- Job: the rotating body of an idler roller. It carries the tread and runs on two ball bearings round a fixed shaft.
- Datum: mid-length, on the axis. The ends are at ±200 mm.
- Tread: a 4 mm elastomer layer covers the full length, on a 32 mm diameter.
- Bearings: one at each end, 26 mm outside (25.991 to 26.000) and 8 mm wide, with 0.4 mm corners. Outer faces at ±200 mm, inner faces at ±192 mm.
- Only the outer ring may be touched; its flat face runs from 22.6 to 25.2 mm diameter.
- The outer rings turn with this part and must not creep.
- Load: 300 N at the middle, 150 N at each bearing, and 50 N along the axis either way.
- Sag: 0.2 mm at most. Mass: 0.48 kg at most.
- 5 to 60 °C, indoors.
- 2,000 a year.

Sag and mass settle the section. Drawn 6061-T6 tube, 32 x 4.5, has I = 37,700 mm⁴ and sags 300 × 392³ / (48 × 69,000 × 37,700) = 0.145 mm. It weighs 0.415 kg; steel would weigh 1.2 kg.

The tube is sawn, then faced and bored on a lathe. Its 23 mm bore stays as drawn and forms the shoulder behind each 8 mm deep seat. With a 0.2 mm edge break, the shoulder meets the outer ring from 23.4 to 25.2 mm diameter. A 4 mm wall would leave a band only 0.4 mm wide.

The seats are 26 P7, drawn at 25.975 mm, so the rings are 0.005 to 0.035 mm tight. Warming to 60 °C takes 0.012 mm of that, so the loosest rings also need retaining compound. A 0.5 mm lead-in at 30° opens each mouth to 26.55 mm and guides the bearing in.

The model, in build123d:

```python
"""Core. Aluminium tube with a bearing seat and a shoulder at each end."""

from math import radians, tan
from build123d import *

LENGTH = 400
BEARING_W = 8
CORE_D = 32
CORE_BORE = 23
SEAT_D = 25.975
SHOULDER_BREAK = 0.2
LEAD_IN, LEAD_ANGLE = 0.5, 30
MOUTH_D = SEAT_D + 2 * LEAD_IN * tan(radians(LEAD_ANGLE))

with BuildPart() as core:
    Cylinder(CORE_D / 2, LENGTH)
    with Locations(Plane.XY.offset(LENGTH / 2), Plane.YX.offset(LENGTH / 2)):
        CounterBoreHole(CORE_BORE / 2, SEAT_D / 2, BEARING_W)
        CounterSinkHole(SEAT_D / 2, MOUTH_D / 2, BEARING_W, 2 * LEAD_ANGLE)
    chamfer(core.edges().filter_by(GeomType.CIRCLE).group_by(SortBy.RADIUS)[0], SHOULDER_BREAK)

result = core.part
```
